Servos on this unmanned helicopter must be changed from outside, where nobody can hold a nut behind the sheet. Design the piece that receives one pair of servo screws.

- Each servo has two pairs of M2.5 screws. In a pair they are 10 mm apart.
- Measured from the servo's output axis along its case, the pairs lie at −14 and +34 mm. The opening for the case runs from −10.5 to +30.5 mm.
- On the side frames, 8 mm screws pass a 2.5 mm servo tab and 2 mm of sheet first.
- On the camera turret, 10 mm screws pass 6 mm of washer, plate and tab. The servo's case starts 4 mm from the screws' line.
- Pull on a screw: about 65 N with the servo stalled.
- Engine vibration; outdoors.

Six servos sit on the frames and one on the turret, so 420 pieces are needed a year.

One small bar with two M2.5 threads serves both places. It is laser-cut from 3 mm aluminium 6061-T6, tapped and anodised; at 420 a year a flat blank with two holes is quick to make.

Thickness follows from the screws. On a frame 3.5 mm of screw is left, so a 3 mm bar is threaded right through and the tip shows by 0.5 mm. On the turret it shows by 1 mm. Three millimetres hold more than six turns of thread, ample for 65 N. A plain tapped thread doesn't lock itself, so the screws go in with thread lock against the engine's vibration.

Width follows from the opening, whose edge is 3.5 mm from the screws' line. At 6 mm wide the bar stays 0.5 mm clear of it, and 1 mm clear of the turret servo's case. A length of 17 mm leaves 3.5 mm beyond each hole's centre.

Its flat face can be bonded behind the frame, so it stays there when the servo comes out.

The model, in CadQuery:

```python
"""Nut bar. Bonded inside a frame, so that a servo is changed from outside.

The origin is midway between the bar's two holes, on a flat face, not on the servo's output axis; X runs along the servo's case.
"""

import cadquery as cq

SERVO_HOLES = [(x, y) for x in (-14, 34) for y in (-5, 5)]
NUT_BAR_T = 3

bar = (
    cq.Workplane("XY")
    .rect(6, 17)
    .extrude(NUT_BAR_T)
    .edges("|Z")
    .fillet(1.5)
    .faces(">Z")
    .workplane(origin=(0, 0, NUT_BAR_T))
    .pushPoints([(0, y) for _, y in SERVO_HOLES[:2]])
    .hole(2.5)
)

result = bar
```
